When a pool vacuum stops, its dirt must not fall back out of the inlet, so a light valve has to open by about 65 degrees under suction and close by itself. It lies on a flat seat round a 59 by 35 mm opening that faces 45 degrees up and back. From the opening's centre toward its lower long side, a clamping recess 30.8 mm wide and 1.25 mm deep runs from about 28 to 40.4 mm, with a 3.9 mm peg at 35 mm. Chlorinated water and grit pass all season; 40,000 valves are needed a year.

The hinge is on the lower side, so at 65 degrees the valve leans 20 degrees past upright and its weight won't close it. It needs a spring, and a rubber tongue that bends at its clamped edge is hinge, spring and seal in one. EPDM stands up to chlorinated water.

The outline is flat, so it is cut from 1.5 mm sheet in one stroke of a steel-rule die. The tongue measures 66 by 42.5 mm and overlaps the opening by about 3.5 mm all round.

A tail 30 mm wide goes into the recess, which squeezes it by 0.25 mm. A 4 mm hole over the peg keeps it from creeping out.

The part in FreeCAD (millimetres):

```python
"""Inlet flap. Lifts under suction, and keeps the dirt in when the pump stops."""

import FreeCAD as App
import Part
from FreeCAD import Vector

VALVE_T = 1.5
VALVE_W = 66
VALVE_H = 42.5
VALVE_R = 4
TAIL_W = 30
TAIL_TO = 40
TAIL_HOLE_D = 4
TAIL_HOLE_Y = 35


def rounded_plate(width, height, y):
    """A plate with round corners, centred in X, with its low side at y."""
    plate = Part.makeBox(width, height, VALVE_T, Vector(-width / 2, y, 0))
    corners = [e for e in plate.Edges if e.BoundBox.ZLength > VALVE_T / 2]
    return plate.makeFillet(VALVE_R, corners)


def flap():
    """A tongue that is held by its tail, at the lower edge: +Y runs down the slanted seat from the opening's centre."""
    tongue = rounded_plate(VALVE_W, VALVE_H, -VALVE_H / 2)
    tail = rounded_plate(TAIL_W, TAIL_TO, 0)
    hole = Part.makeCylinder(TAIL_HOLE_D / 2, VALVE_T + 2, Vector(0, TAIL_HOLE_Y, -1))
    return tongue.fuse(tail).cut(hole).removeSplitter()


result = flap()
Part.show(result)
```
